In a robot's bag gripper, two beams hang under a mounting plate. This part sets how far below the plate each beam lies.

- Plate: 20 mm thick, 280 mm long, with clearance holes for M6
- Beam: 40 mm wide, with M6 threads in its top
- Holes and threads lie on the beam's centre line, ±40 and ±120 mm from the plate's middle
- The beams carry the forks; the plate carries a pad that presses the bag from above
- With the beams right against the plate, 169 mm would be left between the raised pad and the closed forks
- Bags are 100 to 180 mm thick; the thickest needs 20 mm to spare
- The pad travels 125 mm and must still reach the thinnest
- Load: 1.8 kN on each beam, braking included
- Keep it light, since it counts as payload
- 300 a year, two in each gripper

Bag thickness decides the height. The thickest bag needs 180 + 20 = 200 mm, so the beam must drop at least 31 mm. For the thinnest, the gap may be at most 100 + 125 = 225 mm, which allows 56 mm. I take 40 mm: the gap becomes 209 mm, and the lowered pad comes to 84 mm.

The part is then a plain block, 40 by 40 mm and 280 mm long, as wide as the beam and as long as the plate. It is sawn from 6061-T6 bar and weighs 0.28 × 0.04 × 0.04 × 2,700 = 1.2 kg.

Four 6.6 mm holes let long M6 screws run from the plate through to the beam, so the block needs no threads of its own. Each screw carries 1.8 / 4 = 0.45 kN.

The model, in OpenSCAD:

```openscad
// Riser.

$fn = 96;

clear_6 = 6.6;
mount_long = 280;
beam_wide = 40;
riser_high = 40;
riser_screws = [-120, -40, 40, 120];
eps = 0.01;

module through(d, depth) {
    translate([0, 0, -depth - eps])
        cylinder(d = d, h = depth + 2 * eps);
}

difference() {
    cube([beam_wide, mount_long, riser_high], center = true);
    for (y = riser_screws)
        translate([0, y, riser_high / 2])
            through(clear_6, riser_high);
}
```
